Design the shaft that takes a robot mower's wheel torque from the last planet carrier to the hub. Positions are in mm from the drive's mounting face toward the wheel.

- Carrier: from 5.2 to 10.7, with four 3 mm pins at a radius of 7.5. Its bore may have any shape that leaves 1.5 mm of wall to the pin holes. A sun gear ends at 5.0.
- Two bearings, 8 mm bore, inner ring 12.5 across: 10.7 to 17.7 and 23.2 to 30.2, with a loose spacer between.
- Then a 0.2 shim and a standard 0.8 circlip for 8 mm.
- Aluminium hub from 32 to 51.5: bore 7.7 as far as 40, then 7.5. It is never removed.
- Peak torque 4.5 Nm; 300 N across the shaft at 47.5; 110 N outward.
- Wheel end exposed to damp.
- 120,000 a year.

At this volume a headed blank beats turning from bar: the large end is upset and little steel is cut away. I use 23MnB4, quenched and tempered.

The large end is a square, 8.4 mm across flats, with its flats toward the carrier's pins. That leaves 1.8 mm of wall to the pin holes; turned by 45°, the corners would leave less than 1 mm. A cone leads the square into the carrier. The square's step at 10.7 mm bears on the first bearing and takes the outward pull.

The 8 mm seat runs through both bearings to the circlip groove, 7.6 mm in diameter. There 300 N × 17.2 mm bends it at 120 MPa, before the notch's effect, and 4.5 Nm twists it at 52 MPa.

The hub's end is knurled to 7.58 mm, for 0.08 mm of grip in the 7.5 mm bore. It stops 0.5 mm short of the hub's face. A compound seals the knurl's grooves against damp; the bare end face may rust, but carries nothing.

The part in build123d (millimetres):

```python
"""Output shaft. A square head drives it from the carrier; its end is knurled for the hub. Its z is the distance from the drive's mounting face toward the wheel."""

from math import radians, tan
from build123d import *

LEAD_IN = 0.3
PLANET_W = (4, 5.5, 7)
PLATE_T = (3.5, 3, 5)
END_FLOAT = 0.2
WASHER_T = 0.5
RING_Z = -10.5
ADAPTER_L = 9
ADAPTER_Z = RING_Z - ADAPTER_L
BEARING_608 = (8, 12.5, 13.1, 22, 7)
SHAFT_D, _, _, SEAT_D, BEARING_W = BEARING_608
SPACER_L = 5.5
CARRIER_BOSS_H = 0.5
SQUARE_AF = 8.4
SQUARE_CORNER_R = 2
SHAFT_HEAD_D = 10.6
BROACH_CORNER_R = 1.5  # the carrier grips only the flats, and stands clear of the head's trimmed corners
SHIM_T = 0.2
CLIP_T = 0.8
CLIP_GROOVE_D = 7.6
CLIP_GROOVE_W = 0.9
HUB_BORE, KNURL_GRIP = 7.5, 0.08
HUB_RELIEF_D = 7.7
SHAFT_END_D = HUB_BORE + KNURL_GRIP
HEX_Z = 43.5
HEX_L = 8
NECK_Z = 32
SHAFT_END_Z = HEX_Z + HEX_L - 0.5
PLANET_Z = [ADAPTER_Z + WASHER_T + sum(PLANET_W[:k]) + sum(PLATE_T[:k]) + (2 * k + 1) * END_FLOAT for k in range(3)]
PLATE_Z = [z + w + END_FLOAT for z, w in zip(PLANET_Z, PLANET_W)]
INNER_BEARING_Z = PLATE_Z[2] + PLATE_T[2] + CARRIER_BOSS_H
OUTER_BEARING_Z = INNER_BEARING_Z + BEARING_W + SPACER_L
CLIP_Z = OUTER_BEARING_Z + BEARING_W + SHIM_T
SHAFT_Z, GROOVE_Z = PLATE_Z[2] + END_FLOAT, CLIP_Z + CLIP_T - CLIP_GROOVE_W
SEAT_END_Z = NECK_Z + LEAD_IN - (SHAFT_D - HUB_RELIEF_D) / 2  # the hub's chamfer stops on this step


def slope(angle):
    return tan(radians(angle))


def half_section(points):
    """A closed (radius, z) outline, to be revolved about Z."""
    with BuildSketch(Plane.XZ) as section:
        Polygon(*points, align=None)
    return section.sketch


def drive_square(under=0, corner_r=BROACH_CORNER_R):
    """The square between the output carrier and the shaft's head, so much smaller across than the head."""
    with BuildSketch() as square:
        RectangleRounded(SQUARE_AF - under, SQUARE_AF - under, corner_r - under / 2)
    return square.sketch


def shaft_head():
    """The (radius, z) outline of the output shaft's head as upset; its cone leads the square into the carrier."""
    end_r = SQUARE_AF / 2 - 2 * LEAD_IN
    return [(0, SHAFT_Z), (end_r, SHAFT_Z), (SHAFT_HEAD_D / 2, SHAFT_Z + (SHAFT_HEAD_D / 2 - end_r) * slope(30)), (SHAFT_HEAD_D / 2, INNER_BEARING_Z)]


seat_r, groove_r, end_r = SHAFT_D / 2, CLIP_GROOVE_D / 2, SHAFT_END_D / 2
with BuildPart() as shaft:
    revolve(half_section([*shaft_head(), (seat_r, INNER_BEARING_Z),
                          (seat_r, GROOVE_Z), (groove_r, GROOVE_Z), (groove_r, GROOVE_Z + CLIP_GROOVE_W), (seat_r, GROOVE_Z + CLIP_GROOVE_W),
                          (seat_r, SEAT_END_Z), (end_r, SEAT_END_Z + seat_r - end_r), (end_r, SHAFT_END_Z - 2 * LEAD_IN), (end_r - LEAD_IN, SHAFT_END_Z), (0, SHAFT_END_Z)]), Axis.Z)
    extrude(drive_square(corner_r=SQUARE_CORNER_R), SHAFT_END_Z, mode=Mode.INTERSECT)

result = shaft.part
```
